The right flank of a delivery cart needs a removable cover, 300 a year, that takes knocks from trolleys and daily wiping.

Datum: x from the cart's middle, positive to the right as seen from in front of the cart, y rearward from the drive axle, z from the floor. "Right" is meant in the same way.

- Neighbouring covers end at y -216 and 246. The flank runs from x 287 in front to 277 at the rear and leans in 10 degrees below z 80, down to a lower edge at z 45, level with the rear cover's. The hood's edge rises from z 950 to 995.
- Frame rails: faces at x 256, M5 threads at y ±100, z 292.5, 745 and 897.5.
- Light ring: 400 outside, 374 inside, 12 thick, centred at y 0, z 305, with a 5 mm lead at its top. A 373 mm disc, 3 thick, fills it.
- A 2 mm grey insert covers the area above.
- Disc and insert hide the screws. Their magnets, 24 and 5 mm long, sit on the 2.8 mm screw heads.
- A steel rail is bonded inside the lower edge.

A panel 460 mm long and up to 949 mm high, at 300 a year, does not pay for an injection tool. I vacuum form it in ABS with a 3 mm wall, then rout its edges and drill it.

Six pockets reach in to the frame rails. Their sides open at 45 degrees, so the sheet thins less as it is drawn. Each floor has a 6.6 mm hole, which lets the shell be set by 0.8 mm to even out its seams.

The magnets fix the other levels. A pocket's floor is at x 259, the screw head adds 2.8 mm, and 5 or 24 mm of magnet follow. The insert's field therefore lies at x 267 and the disc's boss at 286.

The boss has a radius of only 145 mm, so pressing the disc's rim tips it out. A finger pocket sits behind the insert's edge. The ring lies on a land at x 278, inside a sloping arch that stands 12 mm above the land. The ring is 12 mm thick, so an arch of 10 mm would leave 2 mm of its edge bare, where a trolley can catch them. The crest is therefore at x 290, level with the ring's face. At that height it would stand 3 mm above the neighbouring cover if it ran out at the front seam. So it peaks at a radius of 210 mm, 5 mm short of the shell's front edge, and falls to x 288 at 216 mm. At the seam the arch stands 1.3 mm above the neighbouring cover.

The model, in build123d:

```python
"""Right side shell."""

import functools
import math
from build123d import *

WALL = 3
SEAM = 1
HALF = 287
FRONT_SEAM = -215
REAR_HALF = 277
REAR_SEAM = 245
REAR_TOP = 1040
SKIRT_Z, TUCK_Z, TUCK = 45, 80, 10  # the covers lean in by TUCK degrees below TUCK_Z
HOOD_EDGE = [(FRONT_SEAM, 950), (REAR_SEAM, 995), (330, 1030)]
TAPE = 0.1
RING_Z = 305
RING_R = 200
RING_WIDTH = 13
RING_X = 278
ARCH_R, FIELD_X, FIELD_BORDER, FIELD_R, FIELD_DRAFT = 275, 267, 14, 40, 40
DISC_X = 286
DISC_BOSS_R = 145
FINGER_AT = (-164, 850)
LED_R = RING_R - RING_WIDTH / 2
CLEAR = {3: 3.4, 4: 4.5, 5: 5.5, 6: 6.6, 8: 9}
SET_HOLE = CLEAR[6]  # for M5 screws into the welded frame: the piece can be set by 0.8 each way
TUBE = 25
DECK_Z = 280
FRAME_TOP = 910
LINER_HALF = 228
LINER_PLAY = 3
FRAME_IN = LINER_HALF + LINER_PLAY
FRAME_X = FRAME_IN + TUBE
RAIL_Z = (DECK_Z + TUBE / 2, 745, FRAME_TOP - TUBE / 2)
SHELL_SCREW_Y = 100
SHELL_FOOT = FRAME_X + TAPE + WALL  # screw pockets behind the side inserts and discs
LAMP_LEAD_D, LAMP_LEAD_Z = 5, RING_Z + LED_R


def tan(degrees):
    return math.tan(math.radians(degrees))


def cos(degrees):
    return math.cos(math.radians(degrees))


def at(origin, way=(0, 0, 1), across=None):
    """The place whose Z runs along way."""
    return Plane(origin, x_dir=across, z_dir=way).location


def inset_line(points, inset):
    """An open line of straight runs, moved to its left by inset."""
    ways = [(Vector(b) - Vector(a)).normalized() for a, b in zip(points, points[1:])]
    lefts = [Vector(-w.Y, w.X) for w in ways]
    moved = [Vector(p) + (a + b) * (inset / (1 + a.dot(b))) for p, a, b in zip(points, [lefts[0], *lefts], [*lefts, lefts[-1]])]
    return [(p.X, p.Y) for p in moved]


def skin(*wires):
    return Solid.make_loft(list(wires), ruled=True)


def skirt_line(top):
    """The upright line of the lower covers, as (outward, height)."""
    low = SKIRT_Z - 15
    return [((low - TUCK_Z) * tan(TUCK), low), (0, TUCK_Z), (0, top)]


def side_prism(points):
    """A (y, z) outline drawn right across the robot."""
    return Solid.extrude(Face(Wire.make_polygon([(-2 * HALF, y, z) for y, z in points])), (4 * HALF, 0, 0))


def flank_x(y):
    return HALF + (REAR_HALF - HALF) * (y - FRONT_SEAM) / (REAR_SEAM - FRONT_SEAM)


def shell_outline(inset=0, low=SKIRT_Z):
    """The side shell seen from the side, as (y, z)."""
    (y0, z0), (y1, z1) = HOOD_EDGE[:2]
    top = lambda y: z0 + (z1 - z0) * (y - y0) / (y1 - y0) - SEAM - inset
    return [(y0 + inset, low), (y1 - inset, low), (y1 - inset, top(y1 - inset)), (y0 + inset, top(y0 + inset))]


def field_outline(x, inset=0):
    """The sunk field where its sloping walls cross x."""
    grow = (x - FIELD_X) * tan(FIELD_DRAFT) + inset / cos(FIELD_DRAFT)
    with BuildSketch() as field:
        Polygon(*shell_outline(2 * FIELD_BORDER - grow, RING_Z - grow), align=None)
        fillet(field.vertices(), FIELD_R + grow)
    return Plane.YZ.offset(x) * field.face().outer_wire()


def shell_screws():
    return [(k * SHELL_SCREW_Y, z) for z in RAIL_Z for k in (-1, 1)]


@functools.cache
def shell_body(inset):
    with BuildPart() as body:
        add(skin(*[
            Wire.make_polygon([
                (FRAME_X - 10, y, SKIRT_Z - 15),
                *[(flank_x(y) + out, y, z) for out, z in inset_line(skirt_line(REAR_TOP), inset)],
                (FRAME_X - 10, y, REAR_TOP),
            ])
            for y in (FRONT_SEAM - 90, REAR_SEAM + 60)
        ]))
        add(skin(field_outline(FIELD_X - inset, inset), field_outline(HALF + 5, inset)), mode=Mode.SUBTRACT)
        with Locations(at((FIELD_X - 6, 0, RING_Z), (1, 0, 0))):
            Cylinder(RING_R + 12, 40, align=(Align.CENTER, Align.CENTER, Align.MIN), mode=Mode.SUBTRACT)
        with BuildSketch() as seat:
            line = [
                (ARCH_R + 12, FIELD_X - 4), (RING_R + 16, HALF + 1), (RING_R + 10, HALF + 3), (RING_R + 1, RING_X),  # the crest is level with the ring's face
                (DISC_BOSS_R + DISC_X - RING_X, RING_X), (DISC_BOSS_R, DISC_X), (0, DISC_X),
            ]
            line = inset_line(line, inset)
            Polygon(*line, (0, FRAME_X - 10), (line[0][0], FRAME_X - 10), align=None)
        revolve(Plane((0, 0, RING_Z), x_dir=(0, 0, -1), z_dir=(0, -1, 0)) * seat.face(), Axis((0, 0, RING_Z), (1, 0, 0)))
        with Locations(*[at((SHELL_FOOT - inset, y, z), (1, 0, 0)) for y, z in shell_screws()]):
            foot = 9 + inset * tan(22.5)
            Cone(foot, foot + 35, 35, align=(Align.CENTER, Align.CENTER, Align.MIN), mode=Mode.SUBTRACT)
        with Locations(at((SHELL_FOOT - inset, *FINGER_AT), (1, 0, 0))):
            Cone(foot + 3, foot + 12, 9, align=(Align.CENTER, Align.CENTER, Align.MIN), mode=Mode.SUBTRACT)
    return body.part


@functools.cache
def make_right_side_shell():
    with BuildPart() as shell:
        add(shell_body(0))
        add(shell_body(WALL), mode=Mode.SUBTRACT)
        add(side_prism(shell_outline()), mode=Mode.INTERSECT)
        with Locations(*[at((FRAME_X, y, z), (1, 0, 0)) for y, z in shell_screws()]):
            Cylinder(SET_HOLE / 2, 10, mode=Mode.SUBTRACT)
        with Locations(at((RING_X, 0, LAMP_LEAD_Z), (1, 0, 0))):
            Cylinder(LAMP_LEAD_D / 2, 10, mode=Mode.SUBTRACT)
    return shell.part


result = make_right_side_shell()
```
